Electrode current, up to 2.2 A at 768 V, has to pass through the 10 mm back plate of a vacuum chamber on a conductor that also clamps its own insulators. Outside the plate, a PTFE bush with an 8.2 mm bore ends 14 mm out, with an 8 × 2 mm O-ring in a 13.2 mm recess, and an M6 cable ring connects beyond it; inside, a PTFE collar, a washer, five disc springs and a spacer, all with bores of 8.2 to 8.4 mm, must be held at a total of 21 mm from the plate, where the springs give 400 N. An M6 washer and nut close this stack, and a 1.5 mm link with a second M6 nut follows; the inner end meets oxygen plasma, and 200 are made a year.

The spring force must not depend on how hard someone tightens a nut. So the 8 mm shank ends in a shoulder exactly 21 mm inside the plate, and the first nut locks against it. The springs then start from the same height in every machine.

The rod is turned in one piece from 304 bar, so no joint lies in the vacuum path and nothing coated faces the plasma. Its 20 mm head covers the O-ring recess and bears on the PTFE around it with 400 / 156 = 2.6 MPa. Two flats, 17 mm apart, take a spanner, so tightening the inner nut doesn't twist the rod in its soft bush.

The inner M6 end is 16 mm long. Washer, two nuts and link take 1.6 + 5.2 + 1.5 + 5.2 = 13.5 mm of it. The outer end has 14 mm for the cable ring and its nut. Both threads run out into grooves of 4.5 mm, the weakest sections; in the inner one the springs alone cause 400 / 15.9 = 25 MPa. The nut locked against the shoulder pulls harder: at 7 N m, usual for a stainless M6, with about 7000 / (0.2 × 6) = 5800 N, or 367 MPa, and 304 yields at about 200 MPa. So every nut on this rod is tightened to 2 N m. That gives 1670 N, still four times the springs' force, and 105 MPa, or about 145 MPa with the twist from the thread.

The model, in CadQuery:

```python
"""Feedthrough rod. z = 0 is the outer face of the chamber's back plate, and z points out of the chamber."""

import cadquery as cq

BACK_T = 10
ROD_D = 8
ROD_THREAD = 6
ROD_THREAD_L = 16
BUSH_H = 14
COLLAR_H = 9
ROD_HEAD_D, ROD_HEAD_T, ROD_HEAD_AF, ROD_OUTSIDE = 20, 4, 17, 32
DISC_FITTED = 0.8
DISCS = 5
SPACER_L = 6
PITCH = {3: 0.5, 4: 0.7, 5: 0.8, 6: 1, 12: 1.75}
LARGE_WASHER = {6: (6.6, 22, 2), 8: (8.4, 24, 2)}
EDGE = 0.5
DISC_Z = COLLAR_H + LARGE_WASHER[ROD_D][2]
ROD_SHOULDER = DISC_Z + DISCS * DISC_FITTED + SPACER_L  # from the inside of the chamber's back; the first nut is tightened against it
ROD_INSIDE = BACK_T + ROD_SHOULDER + ROD_THREAD_L


def turned(profile):
    """Revolves (diameter, z) points about the z axis."""
    return cq.Workplane("XZ").polyline([(d / 2, z) for d, z in profile]).close().revolve(360, (0, 0), (0, 1))


def step_up(d, z, edge=EDGE):
    """In a turned profile: the chamfered corner at which diameter d begins; a negative edge suits a bore."""
    return [(d - 2 * edge, z), (d, z + abs(edge))]


def step_down(d, z, edge=EDGE):
    """Likewise, the corner at which diameter d ends."""
    return [(d, z - abs(edge)), (d - 2 * edge, z)]


def relief(d, pitch):
    """Root and width of the groove into which an outside thread runs out."""
    return d - 1.5 * pitch, 2 * pitch


def threaded_end(d, shoulder, end):
    """In a turned profile: a thread from a shoulder upward, with its relief and chamfer."""
    root, width = relief(d, PITCH[d])
    return [(root, shoulder), (root, shoulder + width), (d, shoulder + width), *step_down(d, end, 0.7 * PITCH[d])]


def pair(u, v=0):
    return [(-u, v), (u, v)]


(root, width), shoulder, head = relief(ROD_THREAD, PITCH[ROD_THREAD]), ROD_THREAD_L - ROD_INSIDE, BUSH_H + ROD_HEAD_T
part = turned([
    (0, -ROD_INSIDE), *step_up(ROD_THREAD, -ROD_INSIDE, 0.7), (ROD_THREAD, shoulder - width), (root, shoulder - width), (root, shoulder),
    *step_up(ROD_D, shoulder, 0.2), (ROD_D, BUSH_H), (ROD_HEAD_D, BUSH_H), *step_down(ROD_HEAD_D, head),
    *threaded_end(ROD_THREAD, head, ROD_OUTSIDE), (0, ROD_OUTSIDE),
])
flats = (
    cq.Workplane("XY", origin=(0, 0, BUSH_H))
    .pushPoints(pair((ROD_HEAD_AF + ROD_HEAD_D) / 2))
    .rect(ROD_HEAD_D, ROD_HEAD_D)
    .extrude(ROD_HEAD_T)
)

result = part.cut(flats)
```
